Needed: the pull handle of a plug-in fan module, in red, our colour for its air direction. Measure from the module's front centre: x right, y inward, z up, mm.

It stands on a flat 0.8 steel grille at y 0, no further right than x 40 and at most 25 ahead. The grille has two notches, x 32.5 to 40, z 13 to 20 and mirrored below. Two 2.9 tapping screws come from behind at x 35.8, z ±10, and reach y -9.6.

A release button lives inside it: stem x 25.8 to 29.2, y -1 to -17.7, z ±9.5, with a 2 thick lip at its front reaching left to x 15.3. A finger squeezes it 3.2 to the right, where the handle must stop it, then pulls. The right side shows an 18.5 x 34.5 label, 0.4 thick.

Load: 100 N, push or pull, at x 23. Air reaches 60 °C; UL 94 V-0 applies.

An L suits one finger: a post at the right and a return across the front, open to the left. It is moulded in PC-ABS V0, coloured through, which takes the 60 °C air.

The return is 4 thick and ends 22 ahead of the grille, which leaves 15.7 for the finger behind the button's lip. The post is 7 wide, and its inner face stops the button after 3.2. At 100 N the pull bends the post with about 1,300 Nmm. Counting only the solid strips between the cores, that is about 12 MPa.

Solid, the post would sink and cool slowly, so it is cored from behind and from under the label, down to walls of about 2. The return has shallow ribbed pockets at the back.

Two 6.2 square lugs sit in the grille's notches and place the handle until its screws are in. The screw pilots are 2.4 wide and 10.5 deep, just beyond the screws' tips. The label lies in a recess 0.4 deep, flush with the surface.

CAD program (FreeCAD, mm):

```python
"""Handle."""

from math import cos, radians, sin, tan

import FreeCAD as App
import Part
from FreeCAD import Vector

PLAY = 0.2
WIDTH = 80
HEIGHT = 82.8
HANDLE_H, HANDLE_OUT, HANDLE_RIGHT, HANDLE_LEFT = 39, 22, 39.6, 18.5
POST_W, RETURN_T, HANDLE_WALL, DRAFT = 7, 4, 2, 0.7
POST_LEFT = HANDLE_RIGHT - POST_W
LUG_X, LUG_Z, LUG, LUG_DEPTH = 35.8, 16.3, 6.2, 2
LABEL_W, LABEL_H, LABEL_R, LABEL_Y, LABEL_T = 18.5, 34.5, 1.5, -10.7, 0.4
SCALLOP_R, SCALLOP_DEPTH = 10.5, 1
SCREW_Z = 10
PILOT_D = 2.4
PILOT_DEPTH = 10.5
HANDLE_SCREWS = [(LUG_X, -SCREW_Z), (LUG_X, SCREW_Z)]
LUGS = [(LUG_X, -LUG_Z), (LUG_X, LUG_Z)]


def across(y):
    """The plane at depth y, with the module's x and z; its normal points out of the bay."""
    return App.Placement(Vector(0, y, 0), App.Rotation(Vector(1, 0, 0), 90))


LABEL_PLANE = App.Placement(
    Vector(HANDLE_RIGHT + LABEL_Y * tan(radians(DRAFT)) - LABEL_T, LABEL_Y, 0),
    App.Rotation(
        Vector(sin(radians(DRAFT)), cos(radians(DRAFT)), 0),
        Vector(0, 0, 1),
        Vector(cos(radians(DRAFT)), -sin(radians(DRAFT)), 0),
        "ZXY",
    ),
)


def rounded_rect(x, y, z, width, height, radius):
    """A rectangular wire with rounded corners, centred on the point."""
    a, b = width / 2 - radius, height / 2 - radius
    corners = [(a, b), (-a, b), (-a, -b), (a, -b)]
    arcs = [
        Part.makeCircle(radius, Vector(x + dx, y + dy, z), Vector(0, 0, 1), 90 * i, 90 * i + 90)
        for i, (dx, dy) in enumerate(corners)
    ]
    edges = []
    for i, arc in enumerate(arcs):
        following = arcs[(i + 1) % 4]
        edges += [arc, Part.makeLine(arc.Vertexes[-1].Point, following.Vertexes[0].Point)]
    return Part.Wire(edges)


def drafted(plane, points, width, height, radius, depth, taper):
    """Rounded blocks on the plane, centred on the points, that narrow along their depth."""
    inset = abs(depth) * tan(radians(taper))
    blocks = Part.makeCompound([
        Part.makeLoft(
            [
                rounded_rect(x, y, 0, width, height, radius),
                rounded_rect(x, y, depth, width - 2 * inset, height - 2 * inset, radius - inset),
            ],
            True,
            True,
        )
        for x, y in points
    ])
    blocks.Placement = plane
    return blocks


def finger_room():
    """What lies behind the handle's return, beside its post."""
    inner = RETURN_T - HANDLE_OUT
    outline = Part.makePolygon([
        Vector(-WIDTH, 0, -HEIGHT),
        Vector(-WIDTH, inner, -HEIGHT),
        Vector(POST_LEFT + inner * tan(radians(DRAFT)), inner, -HEIGHT),
        Vector(POST_LEFT, 0, -HEIGHT),
        Vector(-WIDTH, 0, -HEIGHT),
    ])
    room = Part.Face(outline).extrude(Vector(0, 0, 2 * HEIGHT))
    corner = [e for e in room.Edges if e.BoundBox.YMax < inner + 0.01 and e.BoundBox.XMin > 0]
    return room.makeFillet(1.5, corner)


def scallop():
    """The shallow arch in the handle's root."""
    reach = HANDLE_WALL + 1
    return Part.makeCylinder(
        SCALLOP_R,
        2 * reach,
        Vector(HANDLE_RIGHT - reach, SCALLOP_R - SCALLOP_DEPTH, 0),
        Vector(1, 0, 0),
    )


handle = drafted(
    across(0),
    [((HANDLE_LEFT + HANDLE_RIGHT) / 2, 0)],
    HANDLE_RIGHT - HANDLE_LEFT,
    HANDLE_H,
    1.5,
    HANDLE_OUT,
    DRAFT,
).Solids[0]
outer_edges = [e for e in handle.Edges if e.BoundBox.YMax < -HANDLE_OUT + 0.01]
handle = handle.makeFillet(1, outer_edges).cut(finger_room())

lugs = drafted(across(0), LUGS, LUG, LUG, 1.2, -LUG_DEPTH, 1)
handle = handle.fuse(lugs)

# cores in the lugs
lug_cores = drafted(across(LUG_DEPTH), LUGS, LUG / 2, LUG / 2, 0.6, LUG_DEPTH + 1, 1)
handle = handle.cut(lug_cores)

# cores in the post
post_x = HANDLE_RIGHT - POST_W / 2 - 0.2
post_cores = drafted(
    across(0),
    [(post_x, -3.6), (post_x, 3.6)],
    POST_W - 2 * HANDLE_WALL + 0.2,
    5.6,
    1,
    HANDLE_OUT - HANDLE_WALL - 0.2,
    0.5,
)
handle = handle.cut(post_cores)

# ribbed pockets behind the return
pocket_x = HANDLE_LEFT + HANDLE_WALL + 0.4 + 9.8 / 2
pockets = drafted(
    across(RETURN_T - HANDLE_OUT),
    [(pocket_x, -11.8), (pocket_x, 0), (pocket_x, 11.8)],
    9.8,
    10.4,
    1,
    1.2,
    1,
)
handle = handle.cut(pockets)

# pilots for the screws
for x, z in HANDLE_SCREWS:
    pilot = Part.makeCone(
        PILOT_D / 2,
        PILOT_D / 2 - PILOT_DEPTH * tan(radians(0.5)),
        PILOT_DEPTH,
        Vector(x, 0, z),
        Vector(0, -1, 0),
    )
    handle = handle.cut(pilot)
handle = handle.cut(scallop())

label = Part.Face(
    rounded_rect(0, 0, 0, LABEL_W + 2 * PLAY, LABEL_H + 2 * PLAY, LABEL_R + PLAY)
).extrude(Vector(0, 0, 1))
label.Placement = LABEL_PLANE
handle = handle.cut(label)

# cores under the label
for points, width, height in (
    ([(0, -14.7), (0, 14.7)], LABEL_W - 2.5, 2.4),
    ([(-4.5, -SCREW_Z), (-4.5, SCREW_Z)], 6.5, 3.6),
):
    handle = handle.cut(
        drafted(LABEL_PLANE, points, width, height, 1, HANDLE_WALL + 0.4 - POST_W, 2)
    )

result = handle.removeSplitter()
Part.show(result)
```
